- Job: close the back of a 200 mm talking toy, and carry its loudspeaker and charging port.
- Datum: table between the feet; x right, z up, back toward +y.
- Front half: meets on y=0; its lip lies 1.05 to 2.0 mm inside the skin, 1.5 high. Screw posts (x/z/end y): ±37/150.6/−8, ±45/96/−12, ±44.8/58.7/−3, 0/24.6/−8.
- Loudspeaker: 40×40, screws on a 33 square about z 120, mounting face y 31.8; foam ring Ø34–41 ends at y 34.
- Port board: screws ±18.5/41, seat y 19.4. Micro-USB at x −7.5, plug grip 10.6×8.5; lamp x −0.8; sliding knob 4.4 square, travel 2, x 7.
- Cell lid: back face y 15.5, z 31–65; must be caught in a fall.
- Two leads pass the neck at x ±9, z 76, held under a screwed bar 31×5.6×1.6 at y 10.9–12.5, with a fork 2 deep and 1.4 wide at each end.
- Crown pad Ø28.4, underside z 168.6; its board 23×38, z 160.8–162.4; antenna grooves Ø9.6, x ±20.7, leaning 19°, each over a diamond foot 12.4 across flats.
- Sole screws: x ±26.6, y 25, z 5.
- All screws: thread-forming 2.3×8, head Ø4.4.
- Falls from 850 mm; 50,000 yearly.

The back must let sound out and take a plug, yet survive falls. White ABS, injection moulded at 2.1 mm, is tough and needs no paint.

The closing screws sit in 5 mm wells with 1.8 mm floors. The wells reach forward to the front posts, so the screws clamp plastic on plastic.

Seven rows of 2.2 mm slots open in front of the cone. A 2.4 mm bar with a rib behind it divides them, so no slot runs the full width. A round seat presses the foam ring and keeps the sound from leaking back inside. Gussets tie the speaker's posts to this seat and to the wall, because the magnet pulls on them in a fall.

The port lies in a 28 × 12 mm pocket with a 1.2 mm floor, which clears the plug's grip. Five ribs end 0.2 mm behind the cell's lid and catch it.

A post and two notched ribs guide the leads at the neck. The foot cavities need one sliding core from below.

CAD program (build123d, mm):

```python
"""Rear shell."""

import functools
import math
from build123d import *

FRONT, REAR = -1, 1
WALL = 2.1
DRAFT, RIB_DRAFT = 1, 0.6  # degrees
RIB = 1.0  # at its tip
BOARD_T = 1.6
GASKET_T, GASKET_SQUEEZE = 1.5, 0.3  # foam rings
UP = (Align.CENTER, Align.CENTER, Align.MIN)
HEAD_X, HEAD_TOP, HEAD_Z = 60, 56, 116
HEAD_Y = 48  # half depth; the torso is as much slimmer than it is wide
BELLY = [(2, 16.3), (30, 16.8), (39.3, 27), (39.3, 55)]
CHEST = [BELLY[-1], (39.3, 66), (37, 69.3), (30.6, 72.7)]
NECK = [CHEST[-1], (27.2, 74.5), (27.2, 77.8), (31, 78.9)]
CHEEK = [NECK[-1], (50, 84.4), (HEAD_X, 96), (HEAD_X, HEAD_Z)]
TORSO_FULL, FULL_BELOW, ROUND_ABOVE = 2.6, 65, 95  # the torso's section is fuller than the head's ellipse
SHOULDER_X, SHOULDER_Z, SHOULDER_R, SHOULDER_BLEND = 44.8, 58.7, 13, 1.5
ARM_X, ARM_TOP, ARM_R, HAND_Z, HAND_R, ARM_BLEND = 48.6, 56, 7.5, 37.2, 8.5, 0.6
FOOT_X, FOOT_Z, FOOT_R, FOOT_H, FOOT_BLEND = 26.6, 3.4, 22.3, 24.6, 2
FOOT_L = 32  # half length
REBATE = 0.95
LIP_PLAY = 0.1
LIP_H = 1.5
LIP_GAP_X = 29  # the lip leaves out the crown and the antennae
SCREW_D = 2.3
PILOT, CLEAR, POST_D = 1.85, 2.6, 4.6
WELL_D, WELL_WALL, WELL_FLOOR = 5, 1.2, 1.8
CLOSING = [*[(s * x, z, y, 90 - s * lean) for s in (-1, 1) for x, z, y, lean in ((37, 150.6, -8, 42), (45, 96, -12, 120), (SHOULDER_X, SHOULDER_Z, -3, 60))], (0, 24.6, -8, 270)]
SOLE_SCREW_Y, SOLE_SEAT_Z = FOOT_L - 7, 5
TRIM_PLAY = 0.1
KEY_TACT = (6, 6, 3.45, 5, 3.5, 9, 4.5)  # C&K PTS645
KEY_PLAY, KEY_SLACK = 0.25, 0.3  # beside a key; along its stroke, more than switch, post and key scatter together
CROWN_D = 28.4
CROWN_Z = 168.6
KEY_FLANGE_T = 0.9
KEY_PIP_DOWN = KEY_SLACK + KEY_FLANGE_T
CROWN_BOARD, CROWN_BOARD_Z = (23, 38), CROWN_Z - KEY_PIP_DOWN - KEY_TACT[3]
JAW_X, JAW_GRIP, JAW_DROP, JAW_PLAY, JAW_LEAD = 7, 3.5, 5, 0.3, 0.6  # slotted ribs that hold its board
ANTENNA_X, ANTENNA_LEAN, ANTENNA_TURN = 20.7, 19, 30
ANTENNA_Z = HEAD_Z + HEAD_TOP * math.sqrt(1 - (ANTENNA_X / HEAD_X) ** 2)
STALK_D = 11.4
ROOT_NECK_D, ROOT_NECK_H, ROOT_GRIP = 9.6, 2.7, 0.1  # a shallow round-bottomed groove, which the shells' rounded edge squeezes
ROOT_W = 12.4
ROOT_DEEP = 7.7
ROOT_R = 1.5
ROOT_RIBS, ROOT_PLAY, ROOT_HOOK = (-2, 3), 0.1, 1.6  # ribs that bear on the foot's flank and reach under it
CELL = (52, 34, 10)
CELL_Z = 48
CELL_SWELL = 1.5  # free behind the pouch, which grows by 1 in its life
CLAMP_Y = 1
CLAMP_T = 1.5
SHIELD_T = 1.5
SHIELD_PLAY = 0.2
SHIELD_Z = CLAMP_T + CELL[2] + CELL_SWELL  # the cell lid's inner face, measured back from CLAMP_Y
CRADLE_RIBS = {-23.8: -15, -12: 4.5, 0: 4.5, 19: 4.5, 23.8: -15}  # they back the cell lid in a fall: x, and where each begins under or over the cell's middle
CRADLE_Y, CRADLE_TOP = CLAMP_Y + SHIELD_Z + SHIELD_T + SHIELD_PLAY, 15
COMB_Z = 76
BAR_Y, BAR, BAR_LEAD_X, BAR_NOTCH, BAR_FORK = 12.5, (31, 5.6, 1.6), 9, (8, 1.1), (2, 1.4)
PORT_Z, PORT_Y, PORT_POCKET, PORT_R, PORT_FLOOR = 41, 26.6, (28, 12), 2, 1.2
PORT_BOARD_Y = 19.4
PORT_SCREWS = [(-18.5, 0), (18.5, 0)]
USB_X = 7.5
USB_SHELL = (7.5, 2.5)
LAMP_X, LAMP_HOLE = 0.8, 1.8
SLIDE_X = -7
SLIDE_TRAVEL = 2
SLIDER_KNOB = (4.4, 4.4, 5.2)
SLOT_BEYOND = 0.4  # at each end of the slider's way, so that the switch reaches its own detents
SPEAKER_Y, SPEAKER_Z = 31, 120
SPEAKER_PITCH = 33
SPEAKER_SHEET = 0.8
SPEAKER_RIM = 2
SPEAKER_SCREWS = [(x * SPEAKER_PITCH / 2, y * SPEAKER_PITCH / 2) for x in (-1, 1) for y in (-1, 1)]
SEAT_R, SEAT_T = 19.5, 1.4
GRILLE_R, SLOT_W, SLOT_PITCH, SLOTS, GRILLE_BAR, GRILLE_RIB_Y = 16, 2.2, 4.2, 7, 2.4, 41  # a ribbed bar divides the slots


def facing(side, x, y, z):
    """A place whose own z looks to the front or the rear, and whose own y is up."""
    return Location(Plane((x, y, z), x_dir=(-side, 0, 0), z_dir=(0, side, 0)))


def across(y):
    """The upright sketch plane at that depth, in the product's x and z."""
    return Plane.XZ.offset(-y)


def root(hand):
    """An antenna's seat on the left (-1) or right (+1) of the crown, with z out of the head."""
    return Location((hand * ANTENNA_X, 0, ANTENNA_Z), (0, hand * ANTENNA_LEAN, 0))


def antenna_place(hand):
    return root(hand) * Rotation(0, 0, 90 - hand * (90 + ANTENNA_TURN))


def slope(degrees):
    return math.tan(math.radians(degrees))


def pin(d, length, draft=RIB_DRAFT, mode=Mode.ADD):
    """A drafted round feature at each current location: d across at its start, and growing by the draft."""
    Cone(d / 2, d / 2 + length * slope(draft), length, align=UP, mode=mode)


def pilot(depth):
    """The drafted hole for a thread-forming screw at each current location, with its lead-in."""
    pin(PILOT, depth, -RIB_DRAFT, Mode.SUBTRACT)
    Cone(SCREW_D / 2, PILOT / 2 - 0.1, 0.5, align=UP, mode=Mode.SUBTRACT)


def loop(points):
    return Edge.make_spline(points, periodic=True, parameters=list(range(len(points) + 1)))


def egg(x, y, z, at):
    """An ellipsoid with these half axes; its seam lies at the rear."""
    ball = Solid.make_sphere(1).rotate(Axis.Z, 90)
    return ball.transform_geometry(Matrix([[x, 0, 0, at[0]], [0, y, 0, at[1]], [0, 0, z, at[2]], [0, 0, 0, 1]]))


@functools.cache
def stations():
    """Points and tangents along the outline of torso and head."""
    with BuildLine():
        curves = [(Bezier(*BELLY), 12), (Bezier(*CHEST), 7), (Bezier(*NECK), 4), (Bezier(*CHEEK), 12)]
        crown = EllipticalCenterArc((0, HEAD_Z), HEAD_X, HEAD_TOP, start_angle=0, arc_size=85)
    return [(c @ (k / n), c % (k / n)) for c, n in curves for k in range(n)] + [(crown @ (k / 12), crown % (k / 12)) for k in range(13)]


@functools.cache
def trunk(inset=0):
    """Torso, neck and head as one loft through level sections."""
    sections = []
    for at, way in stations():
        wide, deep, z = at.X - inset * way.Y, at.X * HEAD_Y / HEAD_X - inset * way.Y, at.Y + inset * way.X
        k = min(max((ROUND_ABOVE - at.Y) / (ROUND_ABOVE - FULL_BELOW), 0), 1)
        full = 2 + (TORSO_FULL - 2) * k * k * (3 - 2 * k)
        turns = [(math.sin(math.radians(a)), math.cos(math.radians(a))) for a in range(0, 360, 15)]
        reach = [(abs(u) ** full + abs(v) ** full) ** (-1 / full) for u, v in turns]
        sections.append(Wire([loop([(wide * r * u, deep * r * v, z) for r, (u, v) in zip(reach, turns)])]))
    return Solid.make_loft(sections)


def foot(hand, inset):
    return egg(FOOT_R - inset, FOOT_L - inset, FOOT_H - inset, (hand * FOOT_X, 0, FOOT_Z))


def forearm_half(inset):
    """Half the section of a forearm, about its own axis."""
    with BuildSketch() as half:
        with BuildLine():
            Polyline((0, HAND_Z - HAND_R + inset), (0, ARM_TOP), (ARM_R - inset, ARM_TOP), (HAND_R - inset, HAND_Z))
            CenterArc((0, HAND_Z), HAND_R - inset, 0, -90)
        make_face()
    return half.face()


@functools.cache
def figure(inset=0):
    """The whole figure without soles and antennae. The skin has blends at shoulders and feet; inner bodies run out below the feet."""
    with BuildPart() as body:
        add(trunk(inset))
        for hand in (-1, 1):
            ball = Solid.make_sphere(SHOULDER_R - inset, Plane((hand * SHOULDER_X, 0, SHOULDER_Z), x_dir=(0, 1, 0), z_dir=(hand, 0, 0)))
            arm = Plane((hand * ARM_X, 0, 0), x_dir=(0, 1, 0), z_dir=(1, 0, 0))
            forearm = Solid.revolve(arm * forearm_half(inset), 360, Axis(arm.origin, (0, 0, 1)))
            for limb, blend in ((foot(hand, inset), FOOT_BLEND), (ball, SHOULDER_BLEND), (forearm, ARM_BLEND)):
                add(limb)
                if not inset:
                    fillet(body.edges(Select.NEW), blend)
        split(bisect_by=Plane.XY.offset(FOOT_Z - inset))
    return body.part


@functools.cache
def seam(inset):
    """The figure's section at the parting, set in from the skin."""
    side = [(at.X - inset * way.Y, at.Y + inset * way.X) for at, way in stations()]
    with BuildSketch() as section:
        with BuildLine():
            Spline(side)
            Polyline(side[-1], (0, side[-1][1]), (0, side[0][1]), side[0])
        make_face()
        with Locations((SHOULDER_X, SHOULDER_Z)):
            Circle(SHOULDER_R - inset)
        with Locations((FOOT_X, FOOT_Z)):
            Ellipse(FOOT_R - inset, FOOT_H - inset)
        with Locations((ARM_X, 0)):
            add([forearm_half(inset), forearm_half(inset).mirror(Plane.YZ)])
        mirror(about=Plane.YZ)
        with Locations((0, FOOT_Z)):
            Rectangle(2 * HEAD_X, 2 * FOOT_H, align=(Align.CENTER, Align.MAX), mode=Mode.SUBTRACT)
    return section.sketch


def slot_rows():
    """Height and length of each row of sound slots."""
    return [(SPEAKER_Z + dz, 2 * math.sqrt(GRILLE_R ** 2 - dz ** 2)) for dz in ((k - SLOTS // 2) * SLOT_PITCH for k in range(SLOTS))]


AT_BAR = facing(FRONT, 0, BAR_Y, COMB_Z)
AT_PORT = facing(REAR, 0, PORT_BOARD_Y - BOARD_T, PORT_Z)
AT_PANEL = facing(REAR, 0, PORT_Y, PORT_Z)
AT_SPEAKER = facing(REAR, 0, SPEAKER_Y, SPEAKER_Z)
FLIP = Location((0, 0, 0), (0, 180, 0))
REACH = 40  # features inside a shell are drawn this long, and then trimmed in its wall


def on(place, points, z=0):
    """Places at these points of a board or plate, z above its underside."""
    return [place * Location((x, y, z)) for x, y in points]


def posts(places):
    """Screw posts from these places along their z, cored down to the wall."""
    with BuildPart() as part:
        with Locations(*places):
            pin(POST_D, REACH)
            pilot(REACH)
    return part.part


def rib(side, x, y, z, way, start, end):
    """A rib from depth y to the shell's wall; seen from the front it runs from start to end along the angle way, from (x, z)."""
    with BuildPart() as part:
        with BuildSketch(facing(side, x, y, z)):
            with Locations(Rotation(0, 0, way if side == FRONT else 180 - way)):
                with Locations((start, 0)):
                    Rectangle(end - start, RIB, align=(Align.MIN, Align.CENTER))
        extrude(amount=REACH, taper=-RIB_DRAFT)
    return part.part


def jaw(side, x):
    """A slotted rib under the crown that takes the end of the key board."""
    end, seat = CROWN_BOARD[1] / 2, CROWN_BOARD_Z - BOARD_T
    mouth, roof = end - JAW_GRIP, CROWN_BOARD_Z + JAW_PLAY
    slot = [(mouth - JAW_LEAD, seat - 2 * JAW_LEAD), (mouth + JAW_LEAD, seat), (end + JAW_PLAY, seat), (end + JAW_PLAY, roof), (mouth + JAW_LEAD, roof), (mouth - JAW_LEAD, roof + 2 * JAW_LEAD)]
    with BuildPart() as part:
        add(rib(side, x, side * mouth, seat - JAW_DROP, 90, 0, CROWN_Z - seat + JAW_DROP + 2))
        with BuildSketch(Plane.YZ.offset(x)):
            Polygon(*[(side * y, z) for y, z in slot[::side]], align=None)
        extrude(amount=2 * RIB, both=True, mode=Mode.SUBTRACT)
    return part.part


def root_foot(grow=0):
    """The outline of an antenna's foot: a diamond, two of whose sides lie along the shells' pull on either hand."""
    half, turn = ROOT_W / 2 + grow, math.radians(ANTENNA_TURN)
    with BuildSketch() as outline:
        Polygon((half / math.cos(turn), 0), (0, half / math.sin(turn)), (-half / math.cos(turn), 0), (0, -half / math.sin(turn)), align=None)
        fillet(outline.vertices(), ROOT_R + grow)
    return outline.sketch


def root_ribs(side, hand):
    """Ribs that take one tip of an antenna's foot in a V, so that it neither turns nor is pushed in."""
    way, flank = side * hand, ROOT_W / 2 + 2 * ROOT_PLAY + RIB / 2
    ribs = [(way * x, ROOT_W / 6, ROOT_DEEP + ROOT_PLAY + ROOT_HOOK) for x in ROOT_RIBS]
    with BuildPart() as part:
        add([rib(side, x, side * y, 0, 270, WALL / 2, deep).moved(root(hand)) for x, y, deep in ribs])
        with BuildSketch(antenna_place(hand)):
            add(root_foot(ROOT_PLAY))
        extrude(amount=-ROOT_DEEP - ROOT_PLAY, mode=Mode.SUBTRACT)
        add(rib(side, way * flank, side * (ROOT_W / 2 + 1), 0, 270, WALL / 2, ROOT_DEEP - 1).moved(root(hand)))
    return part.part


def bar_seat():
    """A post and two ribs across the back of the neck, notched for the leads; the ribs' ends stand up in the forks of the bar."""
    with BuildPart() as part:
        add([rib(REAR, 0, BAR_Y - BAR[2], COMB_Z, way, POST_D / 2 - 0.6, BAR[0] / 2) for way in (0, 180)])
        with Locations(AT_BAR):
            Box(BAR[0] - 2 * BAR_FORK[0] + 0.4, BAR[1], 2 * BAR[2], align=UP, mode=Mode.SUBTRACT)
            with GridLocations(2 * BAR_LEAD_X, 0, 2, 1):
                Box(BAR_NOTCH[0], BAR[1], 2 * BAR_NOTCH[1], mode=Mode.SUBTRACT)
        add(posts([AT_BAR * FLIP]))
    return part.part


@functools.cache
def half_shell(side):
    """What both shells have: the hollow half figure, half seats for crown and antennae, and a post in each foot."""
    with BuildPart() as shell:
        add(figure())
        add(figure(WALL), mode=Mode.SUBTRACT)
        split(bisect_by=Plane.XZ, keep=Keep.TOP if side == FRONT else Keep.BOTTOM)
        with Locations((0, 0, CROWN_BOARD_Z)):
            Cylinder(CROWN_D / 2 + 2 * TRIM_PLAY, REACH, align=UP, rotation=(0, 0, -side * 90), mode=Mode.SUBTRACT)
        for hand in (-1, 1):
            seat = root(hand) * Rotation(0, 0, -side * 90)
            with BuildSketch(seat * Rotation(90, 0, 0)):  # a hole with a fully rounded edge
                with BuildLine():
                    r = STALK_D / 2 - ROOT_GRIP
                    ThreePointArc((r, 0), (ROOT_NECK_D / 2 - ROOT_GRIP, -ROOT_NECK_H / 2), (r, -ROOT_NECK_H))
                    Polyline((r, 0), (0, 0), (0, -ROOT_NECK_H), (r, -ROOT_NECK_H))
                make_face()
            revolve(axis=Axis(seat), mode=Mode.SUBTRACT)
            add(posts([Location((hand * FOOT_X, side * SOLE_SCREW_Y, SOLE_SEAT_Z))]) & foot(hand, WALL / 2))
    return shell.part


def lip_gap():
    with BuildSketch() as gap:
        with Locations((0, ANTENNA_Z)):
            Rectangle(2 * LIP_GAP_X, LIP_GAP_X)
    return gap.sketch


@functools.cache
def make_rear_shell():
    wells = [facing(REAR, x, y, z) for x, z, y, _ in CLOSING]
    seat_y = SPEAKER_RIM + GASKET_T * (1 - GASKET_SQUEEZE)
    with BuildPart() as inner:
        with Locations(AT_SPEAKER * Location((0, 0, seat_y))):
            pin(2 * SEAT_R, REACH)
            pin(2 * (SEAT_R - SEAT_T), REACH, -RIB_DRAFT, Mode.SUBTRACT)
        add(rib(REAR, 0, GRILLE_RIB_Y, SPEAKER_Z, 90, SEAT_T / 2 - SEAT_R, SEAT_R - SEAT_T / 2))
        for x, z in SPEAKER_SCREWS:  # gussets tie each post to the seat and to the wall
            out, gap = math.degrees(math.atan2(z, x)), math.hypot(x, z) - SEAT_R
            add([rib(REAR, x, SPEAKER_Y + seat_y + 1, SPEAKER_Z + z, way, POST_D / 2 - 0.6, end) for way, end in ((out, 7), (out + 180, gap + SEAT_T / 2))])
        with Locations(*wells):
            pin(WELL_D + 2 * WELL_WALL, REACH + 10)
        for x, z, _, way in CLOSING:
            add(rib(REAR, x, LIP_H + 1, z, way, WELL_D / 2 + 0.6, 14))
        add(posts(on(AT_SPEAKER, SPEAKER_SCREWS, SPEAKER_SHEET) + on(AT_PORT, PORT_SCREWS, BOARD_T)))
        add([rib(REAR, x, CRADLE_Y, CELL_Z, 90, low, CRADLE_TOP) for x, low in CRADLE_RIBS.items()])
        add(bar_seat())
        add([root_ribs(REAR, hand) for hand in (-1, 1)])
        add([jaw(REAR, x) for x in (-JAW_X, JAW_X)])
        with BuildSketch(AT_PANEL * Location((0, 0, -PORT_FLOOR))):
            RectangleRounded(PORT_POCKET[0] + 2 * PORT_FLOOR, PORT_POCKET[1] + 2 * PORT_FLOOR, PORT_R + PORT_FLOOR)
        extrude(amount=10, taper=-DRAFT)
        add(figure(WALL / 2), mode=Mode.INTERSECT)
    with BuildPart() as shell:
        add(half_shell(REAR))
        with BuildSketch(across(-1)):  # rebate
            add(seam(REBATE))
            add(offset(lip_gap(), -2 * LIP_PLAY, kind=Kind.INTERSECTION, mode=Mode.PRIVATE), mode=Mode.SUBTRACT)
        extrude(amount=-(1 + LIP_H + 2 * LIP_PLAY), mode=Mode.SUBTRACT)
        add(inner.part)
        with Locations(*wells):
            Cylinder(CLEAR / 2, 4 * WELL_FLOOR, mode=Mode.SUBTRACT)
            with Locations((0, 0, WELL_FLOOR)):
                pin(WELL_D, REACH + 10, mode=Mode.SUBTRACT)
        for z, length in slot_rows():
            with BuildSketch(facing(REAR, 0, SPEAKER_Y + 8, z)):
                with GridLocations((length + GRILLE_BAR) / 2, 0, 2, 1):
                    SlotOverall((length - GRILLE_BAR) / 2, SLOT_W)
            extrude(amount=12, taper=-RIB_DRAFT, mode=Mode.SUBTRACT)
        with BuildSketch(AT_PANEL):
            RectangleRounded(*PORT_POCKET, PORT_R)
        extrude(amount=10, taper=-3 * DRAFT, mode=Mode.SUBTRACT)
        with BuildSketch(AT_PANEL):
            with Locations((USB_X, 0)):
                RectangleRounded(USB_SHELL[0] + 0.8, USB_SHELL[1] + 0.8, 0.8)
            with Locations((LAMP_X, 0)):
                Circle(LAMP_HOLE / 2)
            with Locations((SLIDE_X, 0)):
                RectangleRounded(SLIDER_KNOB[0] + SLIDE_TRAVEL + 2 * SLOT_BEYOND, SLIDER_KNOB[1] + 2 * KEY_PLAY, 0.5)
        extrude(amount=2 * PORT_FLOOR, both=True, mode=Mode.SUBTRACT)
    return shell.part


result = make_rear_shell()
```
